- Turns a child's squeeze into the closing of a toy grabber's jaws.
- Also holds the grabber in the rover's dock: a lip there, its edge at x = -42.1, pushes the trigger's sprung front back by about 1.7 mm as it clicks past.
- Datum: the pivot in the handle's nose; x forward, heights from the handle's middle plane.
- Finger window: x = -52 to -25.9, 40.2 mm wide. The handle is 10.4 mm high inside.
- Hidden channels run forward beside the window, 21.7 to 26.5 mm off centre. Slots 3.4 mm high join them to the window from x = -56 to -44.4.
- Two links carry 3 mm pins at (-8.8, ±12.1), which must move to (-14.3, ±4.6). The links leave 3.0 mm of height between them there, and their hubs are 9.6 mm across.
- Return spring: 5.2 mm outside, 0.5 mm wire, 20 mm free, standing on the handle at x = -61.7.
- Hard squeeze: 30 N. Small hands, four fingers.

Fingers pull in the window, but the pins lie ahead of it. One ABS moulding therefore goes round the window: a finger bar, two rails in the hidden channels, and a thin yoke across the front.

- The bar is 39.2 mm wide and 10 mm high, with four hollows 9.8 mm apart and a rounded front. The ridges between the hollows stand at x = -40.4, 1.7 mm ahead of the edge of the dock's lip, and the rounding lets them ride over it. A slide cores it from behind to walls of about 2.1 mm above and below.
- The yoke is 2.6 mm thick, 0.2 mm clear of each link. A 10 mm hole clears the hubs.
- Its 3.2 mm slots slant by 15 degrees, which keeps the pins sliding up to a friction of 0.5. The pins' path and the slant give a stroke of 5.45 + 7.5 tan 15° = 7.5 mm.
- The spring sits on a pilot whose 4.4 mm foot grips its 4.2 mm bore. At a seat of x = -45.2 it is 16.5 mm long at rest, so with 0.85 N/mm it pushes with 3 N, and 9 N at full stroke.

The model, in CadQuery:

```python
"""Trigger. Here z = 0 is the handle's underside, 7 mm below its middle plane."""

from math import cos, dist, radians, sin, tan
import cadquery as cq

WALL = 1.8
DRAFT = 1.0
SIDES = (1, -1)
GRIP_T = 14
GRIP_WINDOW = (-52, -25.9, 20.1)
TAIL_LENGTH, TAIL_ANGLE, TAIL_PIN, LINK_SWING = 15, 54, 3, 36
YOKE_HALF, SLOT_SLANT = 1.3, 15  # slanted slots run up to a friction of 0.5
HUB_WAIST = 9.6
TRIGGER_REAR, TRIGGER_FRONT, TRIGGER_WING, TRIGGER_SEAT, FINGERS = -53, -40.4, (-48, -44.4), -45.2, 4
TAIL = (-TAIL_LENGTH * cos(radians(TAIL_ANGLE)), TAIL_LENGTH * sin(radians(TAIL_ANGLE)))
TAIL_SHUT = (-TAIL_LENGTH * cos(radians(TAIL_ANGLE - LINK_SWING)), TAIL_LENGTH * sin(radians(TAIL_ANGLE - LINK_SWING)))
STROKE = TAIL[0] - TAIL_SHUT[0] + (TAIL[1] - TAIL_SHUT[1]) * tan(radians(SLOT_SLANT))

mid, high = GRIP_T / 2, GRIP_T / 2 - WALL - 0.2
half, rail = GRIP_WINDOW[2] - 0.5, GRIP_WINDOW[2] + 2
pitch = 2 * half / FINGERS


def drafted(x0, x1, y0, y1, height):
    """A bar that narrows by the draft, up and down from the middle plane."""
    return (
        cq.Workplane("XY", origin=((x0 + x1) / 2, (y0 + y1) / 2, mid))
        .rect(x1 - x0, y1 - y0)
        .extrude(height, taper=DRAFT)
        .mirror("XY", (0, 0, mid), union=True)
    )


# one hollow for each finger, rounded over the bar's height
profile = cq.Workplane("XY", origin=(TRIGGER_FRONT - high, 0, mid)).moveTo(0, -half).lineTo(high, -half)
for k in range(FINGERS):
    y = -half + k * pitch
    profile = profile.threePointArc((high - 1, y + pitch / 2), (high, y + pitch))
fingers = profile.lineTo(0, half).close().revolve(360, (0, 0), (0, 1))

back = TRIGGER_FRONT - high - TRIGGER_REAR
trigger = (
    cq.Workplane("XY", origin=(TRIGGER_REAR + back / 2, 0, mid))
    .box(back, 2 * half, 2 * high)
    .union(fingers)
    .intersect(drafted(TRIGGER_REAR, 0, -half, half, mid))
)

# the spring's pocket widens towards the rear
depth = TRIGGER_SEAT - (TRIGGER_REAR - 1)
flare = depth * tan(radians(DRAFT))
pocket = (
    cq.Workplane("YZ", origin=(TRIGGER_REAR - 1, 0, mid))
    .rect(2 * (half - 1.6 + flare), 2 * (2.8 + flare))
    .extrude(depth, taper=DRAFT)
)
# the spring's end coil grips its foot, and its shank guides the next coils
stud = (
    cq.Workplane("XZ", origin=(TRIGGER_SEAT, 0, mid))
    .polyline([(0.5, 0), (0.5, 2.2), (-0.8, 2.2), (-1.2, 2), (-4.6, 1.93), (-5.2, 1.5), (-5.2, 0)])
    .close()
    .revolve(360, (0, 0), (1, 0))
)
trigger = trigger.cut(pocket).union(stud)

# the yoke runs round the window to the links' pins
yoke = [(-16.6, rail + 2.2), (-12, rail + 2.2), (-5.2, 20), (-3.3, 14.5)]
plate = (
    cq.Workplane("XY", origin=(0, 0, mid - YOKE_HALF))
    .polyline(yoke + [(x, -y) for x, y in yoke[::-1]])
    .close()
    .extrude(2 * YOKE_HALF)
    .cut(cq.Workplane("XY").circle((HUB_WAIST + 0.4) / 2).extrude(GRIP_T))
)

slot_end = (TAIL_SHUT[0] + STROKE, TAIL_SHUT[1])
slot_plane = cq.Plane(
    origin=((TAIL[0] + slot_end[0]) / 2, (TAIL[1] + slot_end[1]) / 2, 0),
    xDir=(slot_end[0] - TAIL[0], slot_end[1] - TAIL[1], 0),
    normal=(0, 0, 1),
)
slot = (
    cq.Workplane(slot_plane)
    .rect(dist(TAIL, slot_end) + 2 * (TAIL_PIN / 2 + 0.3), TAIL_PIN + 0.2)
    .extrude(GRIP_T)
    .edges("|Z")
    .fillet(TAIL_PIN / 2)
)
plate = plate.cut(slot).cut(slot.mirror("XZ"))
trigger = trigger.union(plate)

for s in SIDES:
    wing = cq.Workplane("XY", origin=(sum(TRIGGER_WING) / 2, s * (half + rail) / 2, mid)).box(
        TRIGGER_WING[1] - TRIGGER_WING[0], rail - half + 2, 3
    )
    y0, y1 = sorted((s * rail, s * (rail + 2.2)))
    trigger = trigger.union(wing).union(drafted(TRIGGER_WING[0], -13, y0, y1, high))

result = trigger
```
